This pin is the upright axis on which one section of a search robot swings against the next. A bevel wheel drives an arm through it.

Heights from the underside of the lower bearing:
- 0 to 6: 6901 bearing, 12 bore
- 6 to 8: shim, 12 bore
- 8 to 30: arm, 12.02 bore
- 30 to 51.5: bevel wheel, 12 bore; its own journal runs in the upper bearing, centred at 48
- -7.9 to -2.4: rotor of an angle sensor, 6 bore with a flat 2 from the axis

Arm and wheel have keyways for a 4 x 4 key. The torque is 18 N m, at most 20. When the robot lies across a gap, the joint also takes 38 N m of tilt, or 840 N at each bearing. 40 a year; the sensor end meets dust.

Tilt and torque load this pin about alike. Where arm and wheel meet, 18 below the upper bearing's middle, it bends with 840 N x 18 mm = 15 N m. Counting only the 9.5 core beside the keyseat, that is 180 MPa. There the pin also carries the torque from the wheel's half of the key to the arm's: 20 N m make 120 MPa of shear in the same core. Together they equal a pull of about 275 MPa, so the pin is 42CrMo4, turned and blackened.

It is 12 in diameter from -1 to 51.5, one size through bearing, shim, arm and wheel. One keyseat, 2.5 deep, takes a single 40 long key with 20 in the arm and 20 in the wheel. At 18 N m the key presses with 3,000 N on 20 x 1.34 mm, allowing for its chamfer, or about 110 MPa. The seat's round upper end just runs out of the pin's end face.

Below the bearing the pin steps down to a 5.96 tail, with a flat 2 from the axis that turns the sensor. The sensor thus reads the joint itself, not the motor.

The model, in CadQuery:

```python
"""Yaw pin. z = 0 lies 21 above the underside of the lower bearing."""

import cadquery as cq

B6901 = (12, 24, 6, 15.8)
B6804 = (20, 32, 7, 23.9)
FORK_BOTTOM = -21
RETAINER_T = 1.9
GEAR_SHIM = (20, 26, 0.5)
YAW_KEY = (4, 40)
YAW_KEY_Z = 9
YAW_KEY_DEEP = 2.5
YAW_POT_T = 7
YAW_POT_SHAFT = 6
YAW_POT_FLAT = 2
BEVEL_BACK = 23
LEAD_IN = 0.4
YAW_BEARING_Z = (FORK_BOTTOM, BEVEL_BACK + GEAR_SHIM[2])
PIN_TOP, POT_Z = YAW_BEARING_Z[1] + B6804[2], FORK_BOTTOM - RETAINER_T
PIN_TAIL = POT_Z - YAW_POT_T + 1
PIN_FLAT_L = YAW_POT_T - 0.5
TO_REAR = cq.Plane(origin=(0, 0, 0), xDir=(0, -1, 0), normal=(-1, 0, 0))


def make_yaw_pin():
    # One key carries the torque from the bevel wheel into the arm, with 110 MPa as rated; the flatted tail turns the potentiometer
    tail, step, top, thin = PIN_TAIL, YAW_BEARING_Z[0] - 1, PIN_TOP, YAW_POT_SHAFT - 0.04
    shaft = (
        cq.Workplane("XY", origin=(0, 0, tail))
        .circle(thin / 2)
        .extrude(step - tail)
        .faces("<Z")
        .chamfer(LEAD_IN)
    )
    body = (
        cq.Workplane("XY", origin=(0, 0, step))
        .circle(B6901[0] / 2)
        .extrude(top - step)
        .faces("<Z or >Z")
        .chamfer(LEAD_IN)
    )
    keyway = (
        cq.Workplane(TO_REAR)
        .workplane(offset=B6901[0] / 2 - YAW_KEY_DEEP)
        .center(0, YAW_KEY_Z)
        .slot2D(YAW_KEY[1] + YAW_KEY[0], YAW_KEY[0], 90)
        .extrude(YAW_KEY[0])
    )
    flat = (
        cq.Workplane(TO_REAR)
        .workplane(offset=YAW_POT_FLAT)
        .center(0, tail)
        .rect(B6901[0], 2 * PIN_FLAT_L)
        .extrude(2)
    )
    return body.union(shaft).cut(keyway).cut(flat)


result = make_yaw_pin()
```
